- Lines a hard cuff that holds a wearer's right thigh to a powered leg frame.
- Datum: the thigh's axis, level with the cuff's mounting post; angles from straight outward.
- Cuff's inner face: a cone of 69 mm radius at the datum, widening upward by 6° a side. It runs from 106° forward to 48° backward, and from 54 mm below the datum to 68 above, taken in line with the axis. Its top edge slopes up toward the outside by 15°, and is 89 above the datum at its outermost point.
- Four 10.5 mm wells with screw heads open in that face, in a 24 × 32 pattern centred 39 mm ahead of the axis.
- Four 10 mm recesses with rivet heads, sunk 1 mm, open there too: two at 90° forward for the strap's buckle, and two at 38° backward for the strap.
- The strap, 50 mm wide, closes the cuff round the back of the thigh.
- Load: 310 N fore-aft, over clothing, for half-hour sessions with sweat.
- The thigh needs 130 mm clear across at the datum.
- Two a year.

The room is fixed: 138 mm inside the cuff less 130 mm for the thigh leaves 4 mm a side, so the pad is 4 mm foam. A forward push lands on about 83 mm of the thigh's width and 122 mm of height: 310/(83 × 122) = 0.03 MPa, which a firm foam can carry without flattening. It must be closed-cell, so that it doesn't soak up sweat.

A backward push finds only 22 mm of the pad's width, so most of it must go to the strap. On the pad alone, which is about 138 mm high at that side, it would be 310/(22 × 138) = 0.10 MPa, over three times as much, so the strap is drawn snug before the leg is powered.

The cuff's edges are what would hurt, so the pad stands 3 mm past them all round, and its corners are rounded by 12 mm. The top follows the cuff's slope.

A cone unrolls flat, so the pad is cut from sheet on a curve and bent into the shell without creases, where it is glued. It has no holes: it bridges the four screw wells and the four rivet recesses, and keeps their edges off the leg. The price is that it must be peeled back to reach those screws, or to change the strap or its buckle.

CAD program (CadQuery, mm):

```python
"""Right thigh pad."""

import math
import cadquery as cq

SHELL_T = 5
PAD_T = 4
PAD_PAST = 3
THIGH_CUFF = dict(r=74, taper=6, top=68, rise=15, bottom=-54, front=-106)
CUFF_TO = 48


def on_cuff(size, y, z):
    """Radius and height of a point on a shell's outer face: Y up the taper, Z out of the shell."""
    taper = math.radians(size["taper"])
    return (
        size["r"] + z * math.cos(taper) + y * math.sin(taper),
        y * math.cos(taper) - z * math.sin(taper),
    )


def cuff_layer(size, under, over, start, end, low, high, corner, rise):
    """Part of a cone between two heights above the shell's outer face, two angles round the limb and two places up the taper."""
    r = size["r"]
    top = high + r
    section = [on_cuff(size, y, z) for y, z in [(low, under), (low, over), (top, over), (top, under)]]
    layer = (
        cq.Workplane("XZ")
        .polyline(section)
        .close()
        .revolve(end - start, (0, 0, 0), (0, 1, 0))
        .rotate((0, 0, 0), (0, 0, 1), start)
    )
    above = (
        cq.Workplane("XY", origin=(0, 0, high))
        .transformed(rotate=(0, -rise, 0))
        .rect(4 * r, 4 * r)
        .extrude(3 * r)
    )
    layer = layer.cut(above)
    return layer.edges().sort(lambda e: e.Length())[:4].fillet(corner)


def cuff_pad(size):
    """Lines the shell, and stands a little past its edges."""
    past = math.degrees(PAD_PAST / size["r"])
    layer = cuff_layer(
        size,
        -SHELL_T - PAD_T,
        -SHELL_T,
        size["front"] - past,
        CUFF_TO + past,
        size["bottom"] - PAD_PAST,
        size["top"] + PAD_PAST,
        12,
        size["rise"],
    )
    outer = layer.faces().sort(lambda f: f.Area())[-1].val()
    return cq.Workplane(obj=outer.thicken(-PAD_T))


result = cuff_pad(THIGH_CUFF).mirror("YZ")
```
